A motor turns a propeller through a closed wall by magnets. This part carries the inner magnet on the motor's shaft. It runs dry at 2,600 rpm with up to 0.11 N m.

All distances are from the motor's mounting face:
- The shaft is 4 mm thick with a flat 1.5 mm from its axis, which begins at 14 mm. It ends at 25 mm, where a chamfer leaves a face of 2.6 mm.
- The magnet is a ring, 21 x 14 x 6 mm with eight poles, and must lie from 25 to 31 mm to face its partner.
- The motor's mount stands round the shaft up to 18 mm. From 11 mm on its bore is 32 mm.
- A can with a 22 mm bore and a roof at 33 mm is put over everything afterwards.

The fitter must be able to secure the part before the can goes on, and take it off again. 120 a year.

The part also has to lead the magnet's flux from pole to pole, so it is steel, a free-cutting grade that turns and taps easily. It is blackened, which is enough in a dry room.

The magnet is glued on a 13.94 mm seat against a 20 mm collar. The collar clears the can by 1 mm. Under the ring 5.7 mm of steel remain.

The 4 mm bore is reamed and narrows to 2.5 mm where the shaft ends. The rotor is pushed on until it stops, which puts the magnet in its place without a gauge. The contact is a ring only about 0.05 mm wide, because the shaft is chamfered, so the rotor must be pushed on gently. In running the ring carries no load.

One M3 set screw bears on the shaft's flat. It sits 21.5 mm from the motor's face, above the rim of the mount, so a key reaches it from the side while the can is off.

The part in build123d (millimetres):

```python
"""Dry rotor. z points away from the motor, and z = 0 lies 8 mm from the motor's mounting face."""

import math
from build123d import *

def polar(radius, angle, centre=(0, 0)):
    return centre[0] + radius * math.cos(math.radians(angle)), centre[1] + radius * math.sin(math.radians(angle))


def facing(origin, way, x=None):
    """A place whose z points along way."""
    return Location(Plane(origin=origin, x_dir=x, z_dir=way))


def radial(radius, z, angles):
    return [facing((*polar(radius, a), z), (*polar(1, a), 0), (0, 0, 1)) for a in angles]


SHAFT = 4
SHAFT_END = 17
MAGNET_Z = 17
MAGNET_LENGTH = 6
INNER_MAGNET = (14, 21)
ROTOR_FOOT, ROTOR_COLLAR, SET_SCREW_Z = 6, 20, 13.5
MAGNET_END = MAGNET_Z + MAGNET_LENGTH
DRY_OUTSIDE = [(INNER_MAGNET[0] / 2 - 0.53, MAGNET_END), (INNER_MAGNET[0] / 2 - 0.03, MAGNET_END - 0.5), (INNER_MAGNET[0] / 2 - 0.03, MAGNET_Z), (ROTOR_COLLAR / 2 - 0.3, MAGNET_Z), (ROTOR_COLLAR / 2, MAGNET_Z - 0.3), (ROTOR_COLLAR / 2, ROTOR_FOOT)]
DRY_INSIDE = [(SHAFT / 2, ROTOR_FOOT), (SHAFT / 2, SHAFT_END - 0.5), (SHAFT / 2 - 0.1, SHAFT_END - 0.5), (SHAFT / 2 - 0.1, SHAFT_END), (1.25, SHAFT_END), (1.25, MAGNET_END)]  # stops on the shaft's end
DOWN = (Align.CENTER, Align.CENTER, Align.MAX)


def outline(points):
    """A closed sketch through (x, y), or (x, y, corner radius)."""
    with BuildSketch() as sketch:
        Polygon(*[p[:2] for p in points], align=None)
        for x, y, radius in (p for p in points if len(p) == 3):
            fillet(sketch.vertices().sort_by_distance((x, y, 0))[0], radius)
    return sketch.sketch


def spin(profile, mode=Mode.ADD):
    """Revolves (radius, z) about z."""
    revolve(Plane.XZ * outline(profile), Axis.Z, mode=mode)


def drill(places, d, depth):
    with Locations(*places):
        Cylinder(d / 2, depth, align=DOWN, mode=Mode.SUBTRACT)


with BuildPart() as rotor:
    spin(DRY_OUTSIDE + DRY_INSIDE)
    drill(radial(ROTOR_COLLAR / 2, SET_SCREW_Z, [0]), 3, ROTOR_COLLAR / 2)

result = rotor.part
```
